A breaker hooks over the upper lip of a 35 mm rail, 1 mm thick, and needs a sprung catch that snaps behind the lower lip and that a screwdriver can draw down. From the rail's middle and front face, the housing has a groove 10.4 mm wide, 19.5 to 31.8 down and 0 to 2 forward, its 1.1 mm floor slotted 6.6 wide from the rail to 26.1 down; a 3 mm spring, 3.55 forward in a channel 3.6 wide, pushes up with 5 N at 21.3 down. Below, a bay 10.4 mm wide, open at the rear, runs to the end face at 42.5 and is 5.1 deep forward, with notches 13.6 across from 38.7 down and 1.5 forward; 50 N on the handle, 71 mm out, loads the catch with 50 x 71 / 35 = about 100 N, and we build 500,000 a year.

Snapping on, clamping and releasing are all done by one sliding piece, moulded in glass-filled PA6 for stiffness.

A slide 9.8 mm wide and 1.6 mm thick runs in the groove. A neck of 6 x 3.8 mm joins it through the slot to the catch, and meets the slot's end after 2.6 mm of pull. At 100 N the neck sees about 100 / 22.8 + 100 x 4.8 / 14.4 = 38 MPa.

Clamped, the catch reaches 1.5 mm behind the lip, and full pull frees a centred rail by 0.4 mm. A ramp at 36 degrees to the push lets the lip drive it aside. Behind the lip, a 14 degree wedge takes up the play in the rail's thickness. A lug 3 mm wide takes the spring.

The head is a rounded loop with an eye 6.2 mm wide for the blade, flush with the end face when off the rail. Ears 12.8 mm across rest in the notches, so levering does not tip the head backward until the stroke is nearly over.

The part in FreeCAD (millimetres):

```python
"""Rail clip. Its head is a rounded loop, open toward the front, with an ear on each cheek."""

import math

import FreeCAD as App
import Part
from FreeCAD import Vector


def polar(r, angle):
    return Vector(r * math.cos(math.radians(angle)), r * math.sin(math.radians(angle)), 0)


END = 42.5
RAIL = 17.7
RAIL_SLOT = 1.1
WALL = 1.6
DRAFT = 0.6
PLAY = 0.1
CLIP_HALF, LOOP_Y, LOOP_L, LOOP_R, EYE_HALF, EYE_Y, EYE_END = 4.9, (-4.9, 4.8), 3.8, 2.5, 3.1, -3.4, -36
CLIP_EAR = 6.4
EAR_Y = 1.8
EAR_L = 2.5
CLIP_BAY = -31.8
BAY_ROOF = 8.5
CLIP_T = 1.6
CLIP_STOP = -19.5
CLIP_SEAT = -30.5
CLIP_REACH, CATCH_HALF, CATCH_BACK, CATCH_HEEL, WEDGE = 2.4, 3, -5, -23.5, polar(2.4, 166)
CLIP_SPRING = (0.45, 3, 10, 11.3, 9.2)


def rect(x0, x1, y0, y1):
    return [(x0, y0), (x1, y0), (x1, y1), (x0, y1)]


def drafted(outline, amount):
    """A counterclockwise outline at z = 0 that is extruded both ways along Z, its walls leaning in by the draft."""
    inset = amount * math.tan(math.radians(DRAFT))
    points = [Vector(x, y, 0) for x, y in outline]
    ends = []
    for i, point in enumerate(points):
        a = (point - points[i - 1]).normalize()
        b = (points[(i + 1) % len(points)] - point).normalize()
        ends.append(point + (b - a) * (inset / a.cross(b).z))
    sections = []
    for corners, z in ((ends, -amount), (points, 0), (ends, amount)):
        corners = [p + Vector(0, 0, z) for p in corners]
        sections.append(Part.makePolygon(corners + corners[:1]))
    return Part.makeLoft(sections, True, True)


def eye_section(x, y, inset):
    """Outline of the eye at x, with its floor at y and the floor's corners rounded."""
    floor, half, r = y + inset, EYE_HALF - inset, LOOP_R - WALL - inset
    c = r * (1 - math.sqrt(0.5))
    p1 = Vector(x, BAY_ROOF, -half)
    p2 = Vector(x, floor + r, -half)
    p3 = Vector(x, floor, r - half)
    p4 = Vector(x, floor, half - r)
    p5 = Vector(x, floor + r, half)
    p6 = Vector(x, BAY_ROOF, half)
    curves = [
        Part.LineSegment(p1, p2),
        Part.Arc(p2, Vector(x, floor + c, c - half), p3),
        Part.LineSegment(p3, p4),
        Part.Arc(p4, Vector(x, floor + c, half - c), p5),
        Part.LineSegment(p5, p6),
        Part.LineSegment(p6, p1),
    ]
    return Part.Wire([curve.toShape() for curve in curves])


def clip_eye():
    """Room for a screwdriver's blade, between the cheeks of the clip's head."""
    parts = []
    for end, y in ((EYE_END, EYE_Y), (CLIP_BAY - 2.1, CLIP_T + 0.2)):
        inset = (end + END) * math.tan(math.radians(DRAFT))
        parts.append(Part.makeLoft([eye_section(-END, y, 0), eye_section(end, y, inset)], True, True))
    return parts


lug, tip, grip, back = CLIP_SEAT + CLIP_SPRING[4], CLIP_REACH - RAIL, -RAIL_SLOT - 0.15, CLIP_BAY - 0.5
rear, front = LOOP_Y
bevel = [(0.6 - END, front), (-END, front - 0.8)]

head = drafted([(-END, rear), (LOOP_L - END, rear), (LOOP_L - END, -1), (EYE_END - 0.3, 0.2), (back, 0.2), (back, front)] + bevel, CLIP_HALF)
head = head.makeFillet(LOOP_R, [e for e in head.Edges if e.CenterOfMass.y < rear + PLAY and abs(e.CenterOfMass.z) > EYE_HALF])
ears = drafted([(-END, EAR_Y), (EAR_L - END, EAR_Y), (EAR_L - END, front)] + bevel, CLIP_EAR)

# slide, and catch with a lead-in of 36 degrees
slide = drafted(rect(back - 1, CLIP_STOP, 0.2, CLIP_T + 0.2), CLIP_HALF)
catch = drafted([(CATCH_HEEL, grip), (CATCH_HEEL, -2.8), (-20.4, CATCH_BACK), (-RAIL, CATCH_BACK), (tip, -1.7), (tip, grip)], CLIP_HALF)

# neck between the lips of the foot, and a wedge that meets the rail 0.5 before the stop
neck = drafted(rect(CATCH_HEEL, CLIP_STOP - 0.2, -2, 1), CATCH_HALF)
wedge_points = [(0, 0), (WEDGE.x, WEDGE.y), (-5, WEDGE.y), (-5, -0.3), (0, -0.3)]
wedge = drafted([(tip - 0.5 + x, grip + y) for x, y in wedge_points], CATCH_HALF)

spring_lug = Part.makeBox(CLIP_STOP - 0.2 - lug, 4, CLIP_SPRING[1], Vector(lug, 1, -CLIP_SPRING[1] / 2))

part = head.multiFuse([ears, slide, catch, neck, wedge, spring_lug]).removeSplitter()
for eye in clip_eye():
    part = part.cut(eye)

result = part.removeSplitter()
Part.show(result)
```
